- One of two plates that hold a track's front wheel on the end of a beam, and let it move to tension the belt.
- Datum: the wheel's axis; "behind" is toward the beam.
- Wheel: 240 across. Its axle is 60 long, with an M10 screw in each end.
- Beam: 60 square, ending 145 behind. Two M12 clamp bolts cross it, 165.5 and 195.5 behind.
- The wheel must move 8 forward, and 24 back so that the belt can be fitted.
- Two cross bars join the pair above and below the beam, against edges 30.15 from its axis. The upper one starts 222.5 behind; the lower one is centred 161.5 behind.
- The belt passes 120 from the axis.
- Load on the worse plate: 4 kN along the beam; 3.4 kN upward with 1 kN sideways, when the robot rests on its front wheels.
- Sludge and grit. 120 a year.

The wheel sits 161.5 mm beyond the lower bar, so the upward load bends the plate with 3.4 × 161.5 = 550 N m. In 10 mm S355, 60.3 deep less the slot, that is 92 MPa. The side load adds about as much. The thickness also gives the clamp bolts a stiff face.

One slot, 13 wide and 75 long, takes both M12 bolts. It leaves the 8 mm of forward travel and the 24 mm backward. One slot is simpler than two, and the pair of bolts in it still keeps the plate in line.

The tail is 60.3 high, 0.3 more than the beam, so that the cross bars on its edges slide over the beam with little play. A 10.5 hole takes the axle's screw. The outline widens round the axle and stays inside the belt. Everything is flat, so the laser cuts it complete and one blank serves either side.

The model, in FreeCAD:

```python
"""Fork plate."""

import math
import FreeCAD as App
import Part
from FreeCAD import Vector

CLEAR = {3: 3.4, 4: 4.5, 5: 5.5, 6: 6.6, 8: 9, 10: 11, 12: 13}
PAD_PITCH = 83
PADS = 35
POCKETS = 10
WHEELBASE = PAD_PITCH * (PADS - POCKETS) / 2
DRIVE_X = -520
IDLER_X = DRIVE_X + WHEELBASE
BEAM = 60
CHEEK_T = 10
FORK_X0 = 295
FORK_BOLT_XS = (322, 352)
FORK_TAKE_UP = 8
FORK_SLACK = 24
FORK_H = BEAM + 0.3


def polar(r, angle):
    return r * math.cos(math.radians(angle)), r * math.sin(math.radians(angle))


def outline(*rounds):
    """An outline drawn tight round circles (x, y, radius), anticlockwise; (x, y) is a corner."""
    rounds = [(*r, 0)[:3] for r in rounds]
    pairs = list(zip(rounds, rounds[1:] + rounds[:1]))
    ways = [math.degrees(math.atan2(b[1] - a[1], b[0] - a[0]) - math.acos((a[2] - b[2]) / math.dist(a[:2], b[:2]))) for a, b in pairs]
    rim = lambda c, way: Vector(c[0], c[1], 0) + Vector(*polar(c[2], way), 0)
    edges = []
    for (a, b), before, way in zip(pairs, ways[-1:] + ways, ways):
        if a[2]:
            edges.append(Part.Arc(rim(a, before), rim(a, before + (way - before) % 360 / 2), rim(a, way)).toShape())
        edges.append(Part.LineSegment(rim(a, way), rim(b, way)).toShape())
    return Part.Face(Part.Wire(edges))


tail, half, first, last = FORK_X0 - IDLER_X, FORK_H / 2, FORK_BOLT_XS[0] - FORK_TAKE_UP, FORK_BOLT_XS[1] + FORK_SLACK
up = Vector(0, 0, CHEEK_T)
fork = outline((tail, -half), (-68, -half), (-60, -54, 8), (60, -52, 10), (85, -15, 20), (5, 50, 26), (-50, 64, 8), (-62, half), (tail, half)).extrude(up)
slot = outline((first - IDLER_X, 0, CLEAR[12] / 2), (last - IDLER_X, 0, CLEAR[12] / 2)).extrude(up)
fork = fork.cut(slot).cut(Part.makeCylinder(10.5 / 2, CHEEK_T))

result = fork
Part.show(result)
```
